The belly module of a mapping drone needs its outer shell. It encloses a camera that looks down, and completes the fuselage.

Datum: x from the centre plane, y aft from the lens axis, z up from the ground.
- Bay: y −83.3 to 126.6 at the belly, −81.4 to 123.4 at the roof, z 146.4 (front corner of radius 14, rear 36), with a 24.2 wide groove up each end to z 112.4, its floor at y −85.4 and 129.4.
- Fuselage here: 148 wide, belly at z 54 to 67.
- Lens: 56 across, ends at z 67.5, on rubber mounts; allow 3 mm of movement.
- Two brackets carry the camera and latch to the airframe. Their outer faces lie at x ±56, y ±58, z 89 to 103. Squeezing the shell must press their pads at x ±66.4, z 135, with about 12 N.
- Plug: 22 × 8, 10 deep, top face at y 95, z 143.5.

The camera gives off 4 W. −12 to 50 °C, 600 a year.

The brackets carry the camera, so the shell only has to hold its shape, locate itself and flex under a thumb. Bead foam with 7 mm walls suits that. The sides stand about 0.5 mm off the bracket pads, so a squeeze reaches them at once.

The top is open, which lets the camera in and lets the mould's core out. A key on each end, 24 mm wide, enters the bay's groove and holds the shell sideways. Thick foam pads 60 mm long back the brackets and give them a glued seat. A 34 mm wide column at the rear supports the plug. Beside it the rear wall, if it ran on up, would thin under the bay's round corner from 5 mm at z 120 to nothing at z 130, and the front wall from 5 mm at z 138 to nothing at z 144. Beads cannot fill such edges. Between the sides, the rear wall therefore ends square at z 120 and the front wall at z 138, each still 5 mm thick.

The lens opening is a cone, about 53 mm across inside and 57 at the skin, so it widens with the view. The floor stays more than 3 mm below the lens barrel. Two slots of 7 × 10 mm in the belly let air to the camera.

The model, in build123d:

```python
"""Payload shell. X and Z are the brief's; Y runs aft from the drone's nose, so the lens axis lies at Y 425."""

import functools
import math
from bisect import bisect
from collections import namedtuple
from itertools import accumulate
from build123d import *

BOOM_JOINT_Y = 630
FUSELAGE = [(2, 2, 102, 106, 104, 2, 2), (5, 7, 97, 111, 104, 2, 2), (14, 13, 92, 118, 105, 2, 2), (32, 21, 86, 128, 106, 2, 2.1),
            (62, 31, 81, 141, 109, 2, 2.3), (100, 42, 76, 154, 114, 2.1, 2.6), (150, 54, 70, 168, 122, 2.2, 2.9), (210, 65, 64, 182, 135, 2.3, 3.2),
            (270, 72, 58, 193, 149, 2.3, 3.5), (340, 74, 54, 201, 165, 2.3, 3.8), (420, 74, 55, 205, 163, 2.3, 3.8), (500, 71, 61, 204, 159, 2.3, 3.5),
            (560, 67, 68, 200, 156, 2.3, 3.1), (BOOM_JOINT_Y, 62, 73, 195, 153, 2.3, 2.8)]


def even(rows, count):
    """Rows at steps that shorten toward both ends, on curves that pass through the given ones and never overshoot them."""
    steps = [math.hypot(b[0] - a[0], max(abs(v - u) for u, v in zip(a[1:4], b[1:4]))) for a, b in zip(rows, rows[1:])]
    rates = [[(v - u) / h for u, v in zip(a, b)] for a, b, h in zip(rows, rows[1:], steps)]
    slopes = [rates[0], *([2 * p * q / (p + q) if p * q > 0 else 0 for p, q in zip(a, b)] for a, b in zip(rates, rates[1:])), rates[-1]]
    out = []
    for i in range(count):
        u = i / (count - 1)
        s, k = sum(steps) * (u - 0.1 * math.sin(2 * math.pi * u)), 0
        while k < len(steps) - 1 and s > steps[k]:
            s, k = s - steps[k], k + 1
        t, h = s / steps[k], steps[k]
        out.append([(1 + 2 * t) * (1 - t) ** 2 * a + t * (1 - t) ** 2 * h * p + t * t * (3 - 2 * t) * b + t * t * (t - 1) * h * q
                    for a, b, p, q in zip(rows[k], rows[k + 1], slopes[k], slopes[k + 1])])
    return out


def oval(y, half, z0, z1, mid, above, below, seam):
    """A closed cross-section of a body; seam is the point at which its curve starts."""
    side = []
    for high, power, way in ((z0 - mid, below, -1), (z1 - mid, above, 1)):
        fine = [Vector(half * abs(math.cos(t)) ** (2 / power), y, mid + high * math.sin(t) ** (2 / power)) for t in (k * math.pi / 200 for k in range(101))][::way]
        run = [0, *accumulate((b - a).length for a, b in zip(fine, fine[1:]))]
        for s in (run[-1] * k / 6 for k in range(6)):
            i = bisect(run, s) - 1
            side.append(fine[i] + (fine[i + 1] - fine[i]) * ((s - run[i]) / (run[i + 1] - run[i])))
    ring = [*side, Vector(0, y, z1), *(Vector(-p.X, y, p.Z) for p in side[:0:-1])]
    return Wire([Edge.make_spline(ring[seam:] + ring[:seam], periodic=True, parameters=list(range(len(ring) + 1)))])


def body(rows, count=24, seam=2, x=0):
    """A smooth solid along Y."""
    return Solid.make_loft([oval(*row, seam).moved(Location((x, 0, 0))) for row in even(rows, count)])


def within(rows, wall):
    """The rows of the room inside a body."""
    return [(y, half - wall, z0 + wall, z1 - wall, *rest) for y, half, z0, z1, *rest in rows]


def box(x0, x1, y0, y1, z0, z1):
    return Solid.make_box(x1 - x0, y1 - y0, z1 - z0, Plane((x0, y0, z0)))


def outline(corners):
    """A flat face through corners (u, v) or (u, v, radius)."""
    face = Face(Wire.make_polygon([c[:2] for c in corners]))
    for u, v, radius in (c for c in corners if len(c) > 2):
        face = face.fillet_2d(radius, [face.vertices().sort_by_distance((u, v, 0))[0]])
    return face if face.normal_at().Z > 0 else -face


def prism(axis, corners, start, end):
    """An outline drawn out along X (its corners are y, z), Y (x, z) or Z (x, y)."""
    plane, way = {"X": (Plane.YZ.offset(start), (1, 0, 0)), "Y": (Plane.XZ.offset(-start), (0, 1, 0)), "Z": (Plane.XY.offset(start), (0, 0, 1))}[axis]
    return Solid.extrude(plane.location * outline(corners), Vector(way) * (end - start))


def rounded(u0, u1, v0, v1, radius):
    return [(u0, v0, radius), (u1, v0, radius), (u1, v1, radius), (u0, v1, radius)]


def common(shape, *others):
    for other in others:
        shape = Compound((shape & other).solids())
    return shape


def cut(*tools):
    add([solid for tool in tools for solid in tool.solids()], mode=Mode.SUBTRACT)


def join(*features):
    add([solid for feature in features for solid in feature.solids()])


def starboard(shape):
    return shape.mirror(Plane.YZ)


def both(*shapes):
    return [*shapes, *map(starboard, shapes)]


SPAR_Y = 425
PAYLOAD_PLUG = (0, 520, 143.5)
PLUG_DEPTH = 10
PAYLOAD_Y = (343, 550)
PAYLOAD_TOP = 146
BODY_WALL = 7
BRACKET_X = (53, 56)
SHELF_Z = 91


@functools.cache
def fuselage_skin():
    return body(FUSELAGE, 30)


@functools.cache
def fuselage_room():
    return body(within(FUSELAGE[6:], BODY_WALL), 14)


Foam = namedtuple("Foam", "skin beyond rooms dents")
SKY = 420
GROUND = 10


def payload_bay(grow):
    front, rear, top = PAYLOAD_Y[0] - grow, PAYLOAD_Y[1] + grow, PAYLOAD_TOP + grow
    half = 12 + grow / 4
    keys = prism("Y", [(-half, 0), (half, 0), (half, 100), (half - 3, 112 + grow), (3 - half, 112 + grow), (-half, 100)], front - 3, rear + 4)  # they hold it sideways
    return prism("X", [(front - 2, 0), (rear + 3.9, 0), (rear - 2, top, 36), (front + 1, top, 14)], -100, 100).fuse(keys)


def payload_shell():
    x, y, z = PAYLOAD_PLUG
    front, rear = PAYLOAD_Y
    side = BRACKET_X[1] + 0.05
    pads = [box(-17, 17, y - 10, rear, 40, z - 2.5), *both(box(side, 80, SPAR_Y - 30, SPAR_Y + 30, 40, SHELF_Z + 12))]
    # The end walls stop square, below where the bay's round corners would thin them to an edge
    hollow = [(front + BODY_WALL, 40), (rear - BODY_WALL, 40), (rear - BODY_WALL, 120), (rear, 120), (rear, 160), (front, 160), (front, 138), (front + BODY_WALL, 138)]
    room = common(fuselage_room(), prism("X", hollow, -80, 80)).cut(*pads)
    rooms = [room, box(-side, side, SPAR_Y - 59, SPAR_Y + 59, SHELF_Z - 2.5, 160), box(x - 11.1, x + 11.1, y - 4.1, y + 4.1, z - PLUG_DEPTH, 160), box(-4, 4, y - 12, y, z - PLUG_DEPTH, 160)]
    dents = [Solid.make_cone(32, 24, 25, Plane((0, SPAR_Y, 45))), *both(prism("Z", rounded(57, 64, 379, 389, 3), 40, 110))]  # lens opening, air slots
    return Foam(fuselage_skin(), box(-95, 95, -10, 700, GROUND, SKY).cut(payload_bay(0)), rooms, dents)


foam = payload_shell()

with BuildPart() as piece:
    join(foam.skin)
    cut(foam.beyond)
    for tool in (*foam.rooms, *foam.dents):
        cut(tool)

result = piece.part
```
